Four brackets carry the liquid tank of a spraying drone. The tank is blown HDPE, nominally 2.8 mm thick but uneven, and no screw may enter it. This part goes between tank and bracket.

Datum: the centre of a flat on the tank's flank; x runs up the leg, y is level, z points to the bracket.
- The bracket's face is at z = 9, and measures 42 mm in x and 29 mm in y.
- From it two ledges stand 2.5 mm toward the tank, at x = ±8.5. They are 3 mm thick and 27 mm long in y. The tank is slid onto them along y.
- An M4 screw comes through the bracket at the datum's axis, and ends 6.5 mm past its face.
- A 2 g landing loads the joint with 135 N along x and up to 100 N along z.

Needed: 120,000 a year.

The thin, uneven wall is the weak member, so the load has to be spread. A block of 42 x 29 mm is welded on by its whole back, about 1,100 mm². The pull of 100 N is then only 0.09 MPa. It must be HDPE to weld to the tank; a hot plate melts both faces.

Two grooves, 3.2 mm wide and 6.4 mm deep, run right across for the bracket's ledges. They carry the 135 N, and the screw draws the pad home and takes the pull.

The screw needs a metal thread. A flanged blind brass nut goes in from the back before welding, 1.5 mm below the face. Its flange pulls against the plastic, and its closed end keeps the screw from the tank.

The weld melts away about 0.5 mm of each face, so the pad is moulded 10 mm high, with 1 mm to spare on its back. At 9 mm, its front would end about 1 mm short of the bracket, and a nut only 0.5 mm below the face would have its flange bare at the weld.

Solid, the pad would sink as it cools, so pockets beside the nut and beyond the grooves leave walls of about 2.6 mm round them, and a floor 3.6 mm thick in the mould. The ledges need grooves only 3 mm deep, but under each of those a bar 8.4 mm wide and 7 mm thick would still sink or go hollow. The grooves therefore go down to the pockets' floor. At that depth they need a draft of 0.5° a side; at the ledges' tips, 2.5 mm down, they are still 3.16 mm wide. Even without the ribs behind it, a groove's wall bends at only 67.5 N x 5.15 mm / 33 mm³ = 11 MPa, and HDPE yields at about 25 MPa. The pad suits injection moulding.

CAD program (CadQuery, mm):

```python
"""Tank pad. Hot-plate welded to the flank by its whole back. Its grooves slide onto the bracket's ledges, which carry the tank; the bolt
draws it home and takes the pull. x runs along the leg."""

import math
import cadquery as cq

SIDE_DRAFT = 1.0  # bosses and outside walls
GROOVE_DRAFT = 0.5
WELD_STOCK = 1  # on the back, below z = 0: the weld melts away half of it, and as much of the tank
PAD = (29, 42)
LEDGE_Z, LEDGE_T, LEDGE_PLAY = 8.5, 3, 0.2  # two ledges on each bracket, which the tank's pads slide onto
TANK_INSERT = {3: (4.6, 6.5, 7, 5.6), 4: (7, 8.5, 11, 7.5)}  # blind brass nuts: across, long, across the flange, depth of the thread
INSERT_FLANGE_T, INSERT_SUNK = 1.2, 0.5  # the flange lies under the welded face
BOSS_H = TANK_INSERT[4][1] + INSERT_SUNK
BOSS_D = {3: 11, 4: 14}
PAD_WALL = 2.6


def tan(degrees):
    return math.tan(math.radians(degrees))


def post(at, root, tip, d, lean=SIDE_DRAFT):
    """A drafted round boss or core pin along z, d across at its tip."""
    height = abs(tip - root)
    cone = cq.Solid.makeCone(d / 2 + height * tan(lean), d / 2, height, cq.Vector(*at, root), cq.Vector(0, 0, tip - root))
    return cq.Workplane(obj=cone)


def insert_seat(at, d):
    """Takes a flanged nut from the back, which is then welded, so that its screw draws the flange onto the boss."""
    across, length, flange, _ = TANK_INSERT[d]
    return (
        cq.Workplane("XY", origin=(*at, -WELD_STOCK))
        .circle((flange + 0.2) / 2)
        .extrude(WELD_STOCK + INSERT_SUNK + INSERT_FLANGE_T)
        .union(post(at, 0, INSERT_SUNK + length, across))
    )


def rounded(x, y, r):
    return cq.Sketch().rect(x, y).vertices().fillet(r)


(width, length), groove = PAD, LEDGE_T + LEDGE_PLAY
pad = (
    cq.Workplane("XY", origin=(0, 0, -WELD_STOCK))
    .placeSketch(rounded(length, width, 2))
    .extrude(WELD_STOCK + BOSS_H, taper=SIDE_DRAFT)
)
top = cq.Workplane("XY", origin=(0, 0, BOSS_H))

# cored out beyond the grooves, and beside the nut
inner, outer = LEDGE_Z + groove / 2 + PAD_WALL, length / 2 - PAD_WALL
end_pockets = (
    top.rarray(inner + outer, (width - PAD_WALL) / 2, 2, 2)
    .placeSketch(rounded(outer - inner, (width - 3 * PAD_WALL) / 2, 0.8))
    .extrude(PAD_WALL - BOSS_H, taper=SIDE_DRAFT)
)
middle_pockets = (
    top.rarray(1, (width + BOSS_D[4]) / 2 - PAD_WALL, 1, 2)
    .placeSketch(rounded(2 * (LEDGE_Z - groove / 2 - PAD_WALL), (width - BOSS_D[4]) / 2 - PAD_WALL, 0.8))
    .extrude(PAD_WALL - BOSS_H, taper=SIDE_DRAFT)
)
grooves = (
    top.rarray(2 * LEDGE_Z, 1, 2, 1)
    .rect(groove, width + 1)
    .extrude(PAD_WALL - BOSS_H, taper=GROOVE_DRAFT)  # down to the pockets' floor, so that no thick bar is left
)

result = pad.cut(end_pockets).cut(middle_pockets).cut(grooves).cut(insert_seat((0, 0), 4))
```
